Background: a pool cleaner floods, except for one dry box. This is its lower half. Positions are x from the centre plane, y rearward, z up from the pool floor.

- Inside: two gear motors, 36 mm across and 73 mm long, on a common axis at y 145.25, z 50, faces at x ±120. Each has a 16 mm pilot and four M3 on a 28 mm circle, for sealing screws M3 x 16 put in from the wet side, with O-rings under their heads. Between them is a lithium pack of 75 x 68 x 57 mm.
- Each 8 mm shaft leaves through two 8 x 18 x 5 seals.
- A cover with a flat rim closes the top at z 74 on a 3 mm silicone cord. It is hollow up to z 92.5, since the pack stands 2.5 mm above the box's rim.
- A sealed M8 charging socket, with a flat gasket, faces rearward at x 88, z 45.
- Four chassis posts at x ±137, y 112 and 180 end at z 69.6, with spigots of 6.6 x 2 mm.
- Room: x ±147, y 96 to 197, z from 15.
- Water at 0.3 bar; material must not feed a fire.
- 200,000 a year.

Shafts, seals and posts must stay in line in warm and cold water, beside a lithium pack. Flame-retardant PBT with 30% glass is stiff, hardly swells and suits injection moulding.

At 0.3 bar the floor, 76.3 mm across, sees 0.03 x 76.3² / 8 over 3.5² / 6, about 11 MPa with a 3.5 mm wall.

A boss on each end holds the motor's pilot and both seals in one bore line, formed by one side slide. Inner pads give the motor a square seat. Ribs on the floor cradle the pack.

The flange is 11.6 mm wide. Its groove, 2.3 mm deep, squeezes the cord by 23%, and sixteen screw bosses outside it keep the holes out of the dry space. Two pegs guide the cover on.

Four ears sit on the chassis spigots. One front socket fits closely and the other is a slot across, so the shafts are located without the posts fighting over width.

The model, in build123d:

```python
"""Motor box."""

import math
from build123d import *

SIDES = (-1, 1)  # left, right
DRAFT = math.tan(math.radians(0.7))
LEAST_DRAFT = 0.0095
BIG_CLEAR = 3.9
PILOT = 2.3
BOSS = 6
REAR_R = 50
REAR = (170, REAR_R)
MODULE = 1.5
PINION = 17
REAR_RING = 50
MOTOR = (REAR[0] - MODULE * (REAR_RING - PINION) / 2, REAR[1])
BOX_X, BOX_Y, BOX_R, BOX_WALL = 121, (108.6, 184.9), 8, 3.5
BOX_Z = (16, 74)
FLANGE_W = 11.6
FLANGE_T = 4.4
GROOVE_OUT = 3.5
GROOVE_W = 3.9
GROOVE_DEPTH = 2.3
BOX_SCREWS = [(x, y) for x in (-110, -66, -22, 22, 66, 110) for y in (BOX_Y[0] - 8.3, BOX_Y[1] + 8.3)] + [(s * (BOX_X + 8.3), y) for s in SIDES for y in (121, 170)]
BOX_EARS = [(s * 137, y) for s in SIDES for y in (112, 180)]
BOX_SPIGOT = (6.6, 2)
BOX_PEGS, BOX_PEG_D = [(-88, BOX_Y[0] - 8.3), (88, BOX_Y[1] + 8.3)], 3.5  # they guide the cover on
MOTOR_X = 120
SEAL_BOSS_X = 130
SEAL_D, SEAL_W, SEAL_LEAD = 18, 5, 0.6  # seats for shaft seals 8 x 18 x 5, each with a shoulder and a lead-in
MOTOR_PCD = 28
MOTOR_PILOT = (16, 2.5)
PUMP_PCD = 38.9
MOTOR_SCREWS, PUMP_SCREWS = ([(a * pcd / math.sqrt(8), b * pcd / math.sqrt(8)) for a in SIDES for b in SIDES] for pcd in (MOTOR_PCD, PUMP_PCD))
DRIVE_SEALS = (MOTOR_X + MOTOR_PILOT[1], MOTOR_X + MOTOR_PILOT[1] + SEAL_W)  # the outer one keeps the sand from the inner one, which runs in grease
SEAL_NOSE_X = DRIVE_SEALS[1] + SEAL_W + SEAL_LEAD
PACK = (75, 68, 57)
BOX_MID_Y = sum(BOX_Y) / 2
SOCKET_AT = (88, 45)
SOCKET_SEAT_Y, PORT_D, PORT_END_Y = BOX_Y[1] + BOX_WALL, 13, 196


def outline(corners, grow=0.0):
    """A closed wire through corners (x, y, radius), grown outward."""
    points = [Vector(x, y) for x, y, _ in corners]
    hand = math.copysign(1, sum(a.cross(b).Z for a, b in zip(points, points[1:] + points[:1])))
    turns = []
    for k, (_, _, radius) in enumerate(corners):
        a, b = (points[k] - points[k - 1]).normalized(), (points[(k + 1) % len(points)] - points[k]).normalized()
        half = hand * math.atan2(a.cross(b).Z, a.dot(b)) / 2
        out = Vector(a.Y + b.Y, -a.X - b.X).normalized() * hand
        tip = points[k] + out * grow / math.cos(half)
        r = max(radius + grow * math.copysign(1, half), 0.2) if radius else 0
        turns.append((tip - a * r * abs(math.tan(half)), tip - out * math.copysign(r / math.cos(half) - r, half), tip + b * r * abs(math.tan(half)), r))
    edges = []
    for (start, middle, end, r), following in zip(turns, turns[1:] + turns[:1]):
        edges += [Edge.make_three_point_arc(start, middle, end)] if r else []
        edges.append(Edge.make_line(end, following[0]))
    return Wire(edges)


def rect(x0, x1, y0, y1, r=0):
    return [(x0, y0, r), (x1, y0, r), (x1, y1, r), (x0, y1, r)]


def centred(width, length, r=0, at=(0, 0)):
    return rect(at[0] - width / 2, at[0] + width / 2, at[1] - length / 2, at[1] + length / 2, r)


def stack(*levels, on=Plane.XY):
    """A solid with straight sides through levels (corners, height, grow)."""
    return Solid.make_loft([(on.location * Pos(0, 0, z)) * outline(corners, grow) for corners, z, grow in levels], ruled=True)


def prism(corners, z0, z1, grow=0.0, on=Plane.XY):
    return Solid.extrude(Face((on.location * Pos(0, 0, z0)) * outline(corners, grow)), on.z_dir * (z1 - z0))


def drafted(corners, narrow, wide, grow=0.0, draft=DRAFT, on=Plane.XY):
    """Of the given size at the height narrow, and wider by the draft toward the height wide."""
    return stack((corners, narrow, grow), (corners, wide, grow + draft * abs(wide - narrow)), on=on)


def pin(d, z0, z1, at=(0, 0), draft=0.0, on=Plane.XY):
    """Round, of diameter d at z0, and wider by the draft toward z1."""
    base = Plane(on.from_local_coords((*at, z0)), on.x_dir, on.z_dir * math.copysign(1, z1 - z0))
    height = abs(z1 - z0)
    return Solid.make_cone(d / 2, d / 2 + draft * height, height, base) if draft else Solid.make_cylinder(d / 2, height, base)


def boss(d, tip, root, at=(0, 0), on=Plane.XY):
    return pin(d, tip, root, at, DRAFT, on)


def paired(*shapes):
    return [*shapes, *(shape.mirror(Plane.YZ) for shape in shapes)]


REARWARD = Plane((0, 0, 0), (-1, 0, 0), (0, 1, 0))  # heights along +y; its x is the product's -x, its y the product's z
BOX_PLAN = rect(-BOX_X, BOX_X, *BOX_Y, BOX_R)


def seal_seat(floor, mouth, at=(0, 0), on=Plane.XY):
    """With its lead-in at the mouth."""
    lead = mouth - math.copysign(SEAL_LEAD, mouth - floor)
    return pin(SEAL_D, floor, lead, at, on=on) + pin(SEAL_D, lead, mouth, at, 0.6, on)


def box_side_holes():
    return [pin(MOTOR_PILOT[0], MOTOR_X - 1, DRIVE_SEALS[0], MOTOR, on=Plane.YZ), seal_seat(DRIVE_SEALS[0], SEAL_NOSE_X, MOTOR, Plane.YZ),
            *(pin(3.2, MOTOR_X - 1, SEAL_BOSS_X, (MOTOR[0] + a, MOTOR[1] + b), on=Plane.YZ) for a, b in MOTOR_SCREWS)]


def ear_sockets():
    """The front ones fit their spigots, one of them as a slot across the body; the rear ones are loose."""
    (d, height), low = BOX_SPIGOT, BOX_Z[1] - FLANGE_T
    return [prism(centred(d + x, d + y, d / 2, at), low, low + height) for at, (x, y) in zip(BOX_EARS, ((0.1, 0.1), (0.8, 0.8), (1, 0.1), (1, 0.8)))]


def socket_hole():
    return pin(8.2, BOX_Y[1] - 3, PORT_END_Y, (-SOCKET_AT[0], SOCKET_AT[1]), on=REARWARD)


def box_room(depth=0.0):
    return stack((BOX_PLAN, BOX_Z[0] + BOX_WALL - depth, depth - 0.6), (BOX_PLAN, BOX_Z[1], depth))


def seat_rib(plan, low, high):
    """Up from the box's floor, and upright only where something seats on it."""
    return stack((plan, BOX_Z[0] + BOX_WALL - 1, 0.25), (plan, low, 0), (plan, high, 0))


top, floor, port = BOX_Z[1], BOX_Z[0] + BOX_WALL, (-SOCKET_AT[0], SOCKET_AT[1])
with BuildPart() as box:
    add(box_room(BOX_WALL))
    fillet(box.edges().group_by(Axis.Z)[0], 3)
    add(drafted(BOX_PLAN, top - FLANGE_T, top, FLANGE_W))
    add([drafted(centred(20, 12, 5, (x - math.copysign(4, x), y)), top - FLANGE_T, top) for x, y in BOX_EARS] + [boss(BOSS, top - 11, top - 1, at) for at in BOX_SCREWS])
    add([pin(BOX_PEG_D, top, top + 3.5, at) + pin(BOX_PEG_D, top + 3.5, top + 5.5, at, -0.35) for at in BOX_PEGS])
    add(paired(boss(SEAL_D + 6, SEAL_BOSS_X, BOX_X + 1, MOTOR, Plane.YZ), boss(SEAL_D + 4, SEAL_NOSE_X, SEAL_BOSS_X, MOTOR, Plane.YZ), *(boss(7, SEAL_BOSS_X, BOX_X + 1, (MOTOR[0] + a, MOTOR[1] + b), Plane.YZ) for a, b in MOTOR_SCREWS)))
    add(boss(PORT_D + 4.6, PORT_END_Y, BOX_Y[1] + 1, port, REARWARD))
    add(box_room(), mode=Mode.SUBTRACT)
    add(paired(*(seat_rib(rect(MOTOR_X, BOX_X + 1, MOTOR[0] + a - 2.5, MOTOR[0] + a + 2.5), MOTOR[1] - 17, MOTOR[1] + 13) for a, _ in MOTOR_SCREWS[::2])))  # for the motors
    add(seat_rib(rect(SOCKET_AT[0] - 6, SOCKET_AT[0] + 6, BOX_Y[1] - 0.8, BOX_Y[1] + 1), SOCKET_AT[1] - 6.5, SOCKET_AT[1] + 5.5))  # for the socket's nut
    add(paired(drafted(rect(PACK[0] / 2 + 0.5, PACK[0] / 2 + 2.3, BOX_Y[0] - 1, BOX_Y[1] + 1), floor + 12, floor - 1),
               *(drafted(centred(1.6, 5, 0, (22, BOX_MID_Y + s * (PACK[1] / 2 + 3.2))), floor + 34, floor - 1) for s in SIDES)))  # cradle of the pack
    add(prism(BOX_PLAN, top - GROOVE_DEPTH, top, GROOVE_OUT + GROOVE_W / 2) - prism(BOX_PLAN, top - GROOVE_DEPTH, top, GROOVE_OUT - GROOVE_W / 2), mode=Mode.SUBTRACT)
    add([*paired(*box_side_holes()), socket_hole(), boss(PORT_D, SOCKET_SEAT_Y, PORT_END_Y, port, REARWARD)], mode=Mode.SUBTRACT)
    add([pin(PILOT + 0.1, top, top - 12, at, -LEAST_DRAFT) for at in BOX_SCREWS] + [pin(BIG_CLEAR, top - 6, top, at) for at in BOX_EARS] + ear_sockets(), mode=Mode.SUBTRACT)

result = box.part
```
